The shin and foot of a desktop walking robot: the part that touches the floor and takes most knocks. Datum: upper pivot; x outward, y up along the shin, mm.

1. Two M3 pivots at (0, 0) and (0, −19), on parallel arms that run past one face.
2. Floor contact about 48 below the upper pivot. In use the shin leans 4°, its top inward.
3. Foot load 2.6 N up and 1.3 N sideways in any direction.
4. At the lower end of travel a fixed round boss, 11.5 in diameter, stands in the shin's plane with its centre 14.5 inward and 25 above the upper pivot. At the upper end it is as far below. Two screw heads on the upper arm, 2.7 in diameter, reach 0.7 into the same plane, 16 and 20 from the upper pivot on the line to the boss's centre.
5. Replaced by pupils in minutes, and the same spare fits left and right.
6. The look should be insect-like, with nothing sharp enough to hurt.
7. 3,000 a year, so cheap to replace.

This part will be broken and replaced, so I keep it to one flat profile in 3 mm acrylic, laser-cut and held by its two pivot screws. Turned over, it fits the other side.

The blade runs from a point 22 mm above the upper pivot to a foot 47.5 mm below it. Its inner edge is only 4.4 mm inside the pivots. With the lean, the point still clears the boss by about 3.6 mm at the lower end of travel. The nearer screw head is tighter: there it passes about 1.3 mm from the inner edge, so that edge can't move in much. The bottom edge slopes, so the inner corner meets the floor.

For the insect look, the outer edge curves up to the point and carries nine teeth below. The point is rounded to 0.5 mm; the teeth stay as cut, and whether they scratch is to be tested.

A notch between the pivots leaves 5.5 mm of width, the narrowest place under load. If 1.3 N bends the plate flatwise there, 40 mm above the floor, the stress is 52 N·mm / 8.25 mm³, about 6 MPa. A fall is another matter. Two spare 3.2 mm holes take add-ons.

The model, in OpenSCAD:

```openscad
// Blade.

$fn = 96;

T = 3; // acrylic sheet
M3_HOLE = 3.2;
SPARE_HOLE = 3.2;
PIVOT_PITCH = 19;
BLADE_IN = -4.4;
BLADE_TIP = 23;
BLADE_FOOT = -47.5;
BLADE_BACK = 6.7;
BLADE_BACK_R = 52;
BLADE_TIP_R = 0.5; // takes the sting off the point
BLADE_TOE = [3, -45];
BLADE_ANKLE = 5.5;
BLADE_TEETH = 9;
BLADE_TOOTH_Y = -1;
BLADE_TOOTH_PITCH = 4.1;
BLADE_TOOTH_H = 1.7;
BLADE_PIVOTS = [[0, 0], [0, -PIVOT_PITCH]];
BLADE_NOTCH = 1.2;
BLADE_NOTCH_R = 2.7;
BLADE_SPARES = [[-1, 12.5], [0, -40]];

// Points along an arc; first = 1 leaves out the starting point.
function arc(c, r, a0, a1, first = 0, steps = 24) =
    [for (i = [first:steps])
        let (a = a0 + (a1 - a0) * i / steps)
        c + r * [cos(a), sin(a)]];

// The roots of the teeth run straight down, and the last two draw in to the ankle.
roots = concat(
    [for (k = [1:BLADE_TEETH - 1]) BLADE_BACK],
    [(BLADE_BACK + BLADE_ANKLE) / 2, BLADE_ANKLE]
);
saw = [
    for (k = [1:BLADE_TEETH])
        let (y = BLADE_TOOTH_Y - k * BLADE_TOOTH_PITCH)
        each [[roots[k] + BLADE_TOOTH_H, y + BLADE_TOOTH_H / 3], [roots[k], y]]
];

// The back bulges outwards from the point to the first tooth.
back_top = [BLADE_IN, BLADE_TIP];
back_end = [BLADE_BACK, BLADE_TOOTH_Y];
chord = back_end - back_top;
back_c = (back_top + back_end) / 2
    - [-chord[1], chord[0]] / norm(chord) * sqrt(pow(BLADE_BACK_R, 2) - pow(norm(chord) / 2, 2));

// The tip's rounding touches both the straight inner edge and the back.
tip_x = BLADE_IN + BLADE_TIP_R;
tip_c = [tip_x, back_c[1] + sqrt(pow(BLADE_BACK_R - BLADE_TIP_R, 2) - pow(tip_x - back_c[0], 2))];
tip_a = atan2(tip_c[1] - back_c[1], tip_c[0] - back_c[0]);
end_a = atan2(back_end[1] - back_c[1], back_end[0] - back_c[0]);

// The notch lies between the pivots, with rounded corners and a rounded mouth.
notch_low = -PIVOT_PITCH - BLADE_IN;
notch_high = BLADE_IN;
mouth_x = BLADE_IN + BLADE_NOTCH_R;
floor_x = BLADE_NOTCH - BLADE_NOTCH_R;
notch = concat(
    arc([mouth_x, notch_low - BLADE_NOTCH_R], BLADE_NOTCH_R, 180, 90),
    arc([floor_x, notch_low + BLADE_NOTCH_R], BLADE_NOTCH_R, -90, 0),
    arc([floor_x, notch_high - BLADE_NOTCH_R], BLADE_NOTCH_R, 0, 90),
    arc([mouth_x, notch_high + BLADE_NOTCH_R], BLADE_NOTCH_R, -90, -180)
);

module face() {
    difference() {
        polygon(concat(
            arc(tip_c, BLADE_TIP_R, 180, tip_a),
            arc(back_c, BLADE_BACK_R, tip_a, end_a, first = 1),
            saw,
            [BLADE_TOE, [BLADE_IN, BLADE_FOOT]],
            notch
        ));
        for (p = BLADE_SPARES)
            translate(p) circle(d = SPARE_HOLE);
        for (p = BLADE_PIVOTS)
            translate(p) circle(d = M3_HOLE);
    }
}

module blade() {
    linear_extrude(height = T) face();
}

blade();
```
